Two of these hang each silencer under a drone's belly. The silencer is an aluminium tube, 70 mm across, lying fore and aft. Use its axis as datum.

The rubber mounts stand 45 mm outboard of the axis. Each is 15 mm across, with an M4 thread, and its lower face is 37 mm above the axis, so 2 mm above the tube's crown. The silencer with its share of hoses weighs about 0.35 kg. A 3 g landing triples that, and the engine's pulses shake it at about 100 Hz. The silencer is replaced as a unit. Over a year that comes to 48.

Between the tube's crown and the rubber mount there are exactly 2 mm of height, so a flat 2 mm strip fits without a bend. It lies on the crown and runs out to the mount. I cut it by laser from aluminium 6061, the family that welds to the tube.

It is 20 mm wide and 62 mm long. It reaches 8 mm past the tube's axis, so the weld can run on both sides of the crown. A 4.5 mm hole takes the M4 screw, 9 mm from the outer end. The width covers the 15 mm mount, and the corners are rounded to 4 mm.

At 3 g, each lug carries about 5 N at 45 mm, or 0.23 N m at the screw. The section there is 15.5 x 2 mm, which gives 22 MPa. That is low, but the constant shaking makes the weld worth inspecting.

The model, in CadQuery:

```python
"""Silencer lug.

The origin is the middle of the screw's hole, on the upper face that meets the rubber mount: x along the tube, y outboard, z up.
The tube's axis lies at y = -45, z = -37. CAN_Y and CAN_MOUNT_Y are the places of axis and mount from the drone's middle.
"""

import cadquery as cq

CLEAR = {3: 3.4, 4: 4.5, 5: 5.5, 6: 6.6, 8: 8.4}  # clearance holes for screws
CAN_Y = 55
CAN_CAP = 2
CAN_MOUNT_Y = 100


def panel(x0, x1, y0, y1, z0, z1, r=0):
    """A plate by its limits, its upright edges rounded by r."""
    plate = cq.Workplane("XY").box(x1 - x0, y1 - y0, z1 - z0, centered=False).translate((x0, y0, z0))
    return plate.edges("|Z").fillet(r) if r else plate


def holes(points, d, z0, z1):
    """Round holes, as a tool to cut with."""
    return cq.Workplane("XY", origin=(0, 0, z0)).pushPoints(points).circle(d / 2).extrude(z1 - z0)


lug = panel(-10, 10, CAN_Y - CAN_MOUNT_Y - 8, 9, -CAN_CAP, 0, 4)
lug = lug.cut(holes([(0, 0)], CLEAR[4], -CAN_CAP - 1, 1))

result = lug
```
